Please design the spacer between a servo motor's stator stack and its rear housing. Take the stack's rear face as z 0, rearward positive, y up. The housing's front face stands at z 18, with an 81 H7 bore 2.7 deep that this piece must centre.

Inside, potted winding ends reach z 8.1 within 78 diameter, and a 76 mm circuit board lies from z 10.6 to 12.2. Four M5 tie screws pass at (±38.4, ±22). Two 5 mm dowels at (22, -38.4) and (-22, 38.4) and a 5 mm earth pin at (-22, -38.4) stand 8 mm out of the stack; the dowels locate this piece. The stack is 87 across, the housing 91 wide and 89 high.

The tie screws clamp it with about 16 kN in all. IP54, 6,000 a year.

The ring passes centring from dowels to housing and leaves the winding ends room. It is die cast in A380: the outline has lobes for the screws and pins, which would be slow to mill from solid.

The spigot is 80.92 mm and 2.5 high, so it slides into the 81 bore and stops short of its floor. Both faces and the spigot are turned. At assembly each face takes a film of flange sealant, which closes the joints for IP54. The three pin holes are cored small, from 4.5 down to 3.3 mm, then drilled to 4.8 and reamed to 5 mm. The screw holes open to 5.5.

The bore is cast with draft, from about 79.4 down to 77.8 mm, and clears the board by more than 1 mm all round. That leaves about 2 mm of metal between pin holes and bore. Outside, the ring is 90 wide at the housing; the first 2.5 mm ramps in at 20 degrees to meet the smaller stack. The outside is painted.

The part in build123d (millimetres):

```python
"""Intermediate ring."""

from math import radians, sin, tan
from build123d import *

FLANGE = 89
AXIS_H = FLANGE / 2
RING_L = 18
RING_HALF = 45
PAD_HALF = 28.5
RING_DRAFT = 1.2
STOCK = 0.5  # on the cast faces that are machined
LEAD = 0.5  # lead-in chamfers
CLEAR = {3: 3.4, 4: 4.5, 5: 5.5}
TIE_X = 38.4
TIE_Y = 22
TIES = [(i * TIE_X, j * TIE_Y) for i, j in ((1, 1), (-1, 1), (-1, -1), (1, -1))]
LOBES = [(y, x) for x, y in TIES]  # the four lobes without a tie screw
DOWELS, EARTH_PIN = LOBES[1::2], LOBES[2]  # two dowels centre the stack, a spring pin earths it
PINNED = [*DOWELS, EARTH_PIN]
DOWEL_D = 5
DOWEL_CORE_D = DOWEL_D - 0.5
JOINT_D = 81
JOINT_PLAY = 0.08
JOINT_H = 2.5


def all_round(quarter):
    half = quarter + [(-x, y, r) for x, y, r in reversed(quarter) if x]
    return half + [(x, -y, r) for x, y, r in reversed(half) if y]


def rear_corners(half):
    """Crowned sides between two lobes, recessed corners, square pads above and below."""
    return all_round([(half + 0.6, 0, 65), (half - 2.7, 15.5, 1.5), (half, 17.8, 3), (half, half - 16.5, 7),
                      (36.5, half - 16.5, 2), (PAD_HALF, 37, 2), (PAD_HALF, AXIS_H, 2)])


def corner_arcs(corners):
    """Start, middle and end of the arc at each corner; the corner itself where it is sharp."""
    points, arcs = [Vector(c[0], c[1]) for c in corners], []
    for k, (corner, p) in enumerate(zip(corners, points)):
        r = corner[2] if len(corner) > 2 else 0
        a, b = (points[k - 1] - p).normalized(), (points[(k + 1) % len(points)] - p).normalized()
        half = radians(a.get_angle(b)) / 2
        arcs.append([p + a * (r / tan(half)), p + (a + b).normalized() * (r / sin(half) - r), p + b * (r / tan(half))] if r else [p])
    return arcs


def outline(corners, plane=Plane.XY):
    arcs, edges = corner_arcs(corners), []
    for arc, following in zip(arcs, arcs[1:] + arcs[:1]):
        if len(arc) == 3:
            edges.append(Edge.make_three_point_arc(*arc))
        edges.append(Edge.make_line(arc[-1], following[0]))
    return plane * Face(Wire(edges))


def section(*corners):
    """Half a section (r, z), to be revolved about z."""
    return outline(corners, Plane.XZ)


def level(z):
    return Plane.XY.offset(z)


UP = (Align.CENTER, Align.CENTER, Align.MIN)
CUT = Mode.SUBTRACT


def intermediate_ring_casting():
    ramp = 2.5
    with BuildPart() as casting:
        extrude(outline(rear_corners(RING_HALF), -level(RING_L + STOCK)), RING_L + STOCK - ramp, taper=RING_DRAFT)
        extrude(casting.faces().sort_by(Axis.Z)[0], ramp + STOCK, taper=20)
        with Locations((0, 0, RING_L + STOCK)):
            Cone(JOINT_D / 2 + 0.6, JOINT_D / 2 + 0.4, JOINT_H, align=UP)
        with Locations((0, 0, -STOCK)):
            Cone(39.7, 38.9, RING_L + JOINT_H + 2 * STOCK, align=UP, mode=CUT)  # room for coil ends and board
        with Locations(*[(x, y, -STOCK) for x, y in TIES + LOBES if (x, y) not in PINNED]):
            Cone(2.5, 1.9, RING_L + 2 * STOCK, align=UP, mode=CUT)  # cored lobes
        with Locations(*[(x, y, -STOCK) for x, y in PINNED]):
            Cone(DOWEL_CORE_D / 2, DOWEL_CORE_D / 2 - 0.6, RING_L + 2 * STOCK, align=UP, mode=CUT)  # cored leads of the pin holes
    return casting.part


spigot, top = (JOINT_D - JOINT_PLAY) / 2, RING_L + JOINT_H
with BuildPart() as ring:
    add(intermediate_ring_casting())
    revolve(section((0, 0), (FLANGE, 0), (FLANGE, RING_L), (spigot, RING_L), (spigot, top - LEAD), (spigot - LEAD, top), (0, top)),
            Axis.Z, mode=Mode.INTERSECT)
    with Locations(*TIES):
        Hole(CLEAR[5] / 2)
    with Locations(*PINNED):
        Hole(DOWEL_D / 2)

result = ring.part
```
